- Fixed strip above the hinged hood of a wet saw, closing the gap to the back wall.
- Datum: hinge pin's axis for y (forward) and z; x = 0 at the case's left outer face.
- The stainless wall's front face is 24.2 mm behind the pin. The hood's face slopes down forward at 31°, 9 mm above the pin measured square to it.
- The hood's upper edge is 21 mm down the slope from the pin; its side skirts are 24 deep; its right side is at x = 289.
- Hinge arms swing round the pin with an inner radius of 24. Hinge bodies reach 6.2 toward the hood's face.
- The left case wall can be trimmed to meet the part. On the right, a partition's top edge is at z = −26.4.
- Spray below; no load but a resting hand. 200 a year.

Spray and a stainless wall to join to point to 304: 1.5 mm sheet, laser cut, folded once, then TIG welded to the wall and the left case side and passivated with them.

The strip continues the hood's slope for 52.8 mm, until its lower corner meets the wall. Its front edge is 1 mm from the hood. That edge is √(20² + 9²) = 21.9 mm from the pin, so the hinge arms pass round it with 2.1 mm to spare. The underside clears the hinge bodies by 1.3 mm.

On the right, where no case wall rises, a cheek is folded down. It reaches 26 mm below the face, just past the depth of the hood's skirts, and stops about 1.5 mm above the partition.

The model, in build123d:

```python
"""Hood head. The fixed strip above the hood, with its cheek on the right.

x runs to the right from the case's middle, y back from the wall's front face, and z up from the floor.
The hinge pin's axis is at y = -24.2, z = 1045.6, and the case's left outer face at x = -248.
"""

from math import cos, radians, sin, tan
from build123d import *

X, Y, Z = Vector(1, 0, 0), Vector(0, 1, 0), Vector(0, 0, 1)
ADD, CUT = Mode.ADD, Mode.SUBTRACT
skin = 1.5
case_half = 248
hood_right = 41
hood_skirt = 24
seam_y, seam_z, slope = -46, 1043, 31


def middle(pair):
    return (pair[0] + pair[1]) / 2


def size(pair):
    return pair[1] - pair[0]


def on_slope(s, n=0):
    """(y, z) of the place s up the hood's slope from its seam, and n above its face."""
    a = radians(slope)
    return seam_y + s * cos(a) - n * sin(a), seam_z + s * sin(a) + n * cos(a)


def under_slope(y, n=0):
    """(y, z) at that y, n above the hood's face."""
    return y, seam_z + (y - seam_y) * tan(radians(slope)) + n / cos(radians(slope))


class C(float):
    """A chamfer of 45 degrees, where a sketch's corner would name its radius."""


def outline(points):
    """A sketch through corners (u, v); (u, v, radius) is rounded, and (u, v, C(size)) chamfered."""
    with BuildSketch() as sketch:
        Polygon(*[p[:2] for p in points], align=None)
        for bevelled, amount in sorted({(isinstance(p[2], C), p[2]) for p in points if len(p) > 2}):
            corners = [Vector(*p[:2]) for p in points if p[2:] == (amount,) and isinstance(p[2], C) == bevelled]
            (chamfer if bevelled else fillet)([v for v in sketch.vertices() if Vector(v) in corners], amount)
    return sketch.sketch


def pad(u, v, radius=0):
    """A rectangular sketch over two ranges."""
    with BuildSketch() as sketch:
        with Locations((middle(u), middle(v))):
            RectangleRounded(size(u), size(v), radius) if radius else Rectangle(size(u), size(v))
    return sketch.sketch


def faces_of(points, t):
    """Both faces of a sheet that is folded at points and lies to their left. A third number is the inside radius; else it is t."""
    near, far = [], []
    places = [Vector(*p[:2]) for p in points]
    ways = [(b - a).normalized() for a, b in zip(places, places[1:])]
    for point, place, come, go in zip(points, places, [ways[0], *ways], [*ways, ways[-1]]):
        other = place + Z.cross(come + go) * (t / (1 + come.dot(go)))
        r, turn = (point[2] if len(point) > 2 else t), come.cross(go).Z
        radii = ((), ()) if abs(turn) < 1e-9 else ((r + t,), (r,)) if turn > 0 else ((r,), (r + t,))
        near.append((place.X, place.Y, *radii[0]))
        far.append((other.X, other.Y, *radii[1]))
    return near, far


def folded(points, t):
    """The section of a folded sheet."""
    near, far = faces_of(points, t)
    return outline(near + far[::-1])


def prism(sketch, axis, reach, mode=ADD):
    """Extrudes a sketch over a range of X (sketched in y, z), Y (in x, z) or Z (in x, y)."""
    plane = Plane.YZ if axis == X else Plane.XZ if axis == Y else Plane.XY
    add([Solid.extrude(face, axis * size(reach)) for face in sketch.moved(Pos(axis * reach[0]) * plane.location).faces()], mode=mode)


def flange(a, b, out, up, leg, t, inset=(0, 0)):
    """Folds a sheet that runs toward out by a right angle toward up. a and b are the ends of the sharp outer corner; the bend stops inset short of them."""
    a, b, along = Vector(a), Vector(b), out.cross(up)
    if along.dot(b - a) < 0:
        a, b, inset = b, a, inset[::-1]
    plane, length = Plane(a, x_dir=out, z_dir=along), (b - a).length
    extrude(plane * pad((-2 * t, 0), (0, t)), length, dir=along, mode=CUT)
    extrude(plane.offset(inset[0]) * folded([(-2.2 * t, 0), (0, 0), (0, 2.2 * t)], t), length - sum(inset), dir=along)
    extrude(plane * pad((-t, 0), (2 * t, leg)), length, dir=along)


SLOPE_NORMAL = Vector(0, -sin(radians(slope)), cos(radians(slope)))

with BuildPart() as part:
    end = (-seam_y - skin * sin(radians(slope))) / cos(radians(slope))
    prism(outline([on_slope(0), on_slope(0, -skin), on_slope(end, -skin), on_slope(end)]), X, (-case_half, hood_right - 2 * skin))
    flange((hood_right, *on_slope(0)), (hood_right, *on_slope(end - 2.5)), X, -SLOPE_NORMAL, 4, skin)
    low = on_slope(0, -hood_skirt - 2)
    prism(outline([on_slope(0, -2 * skin), low, (0, low[1]), under_slope(0, -2 * skin)]), X, (hood_right - skin, hood_right))

result = part.part
```
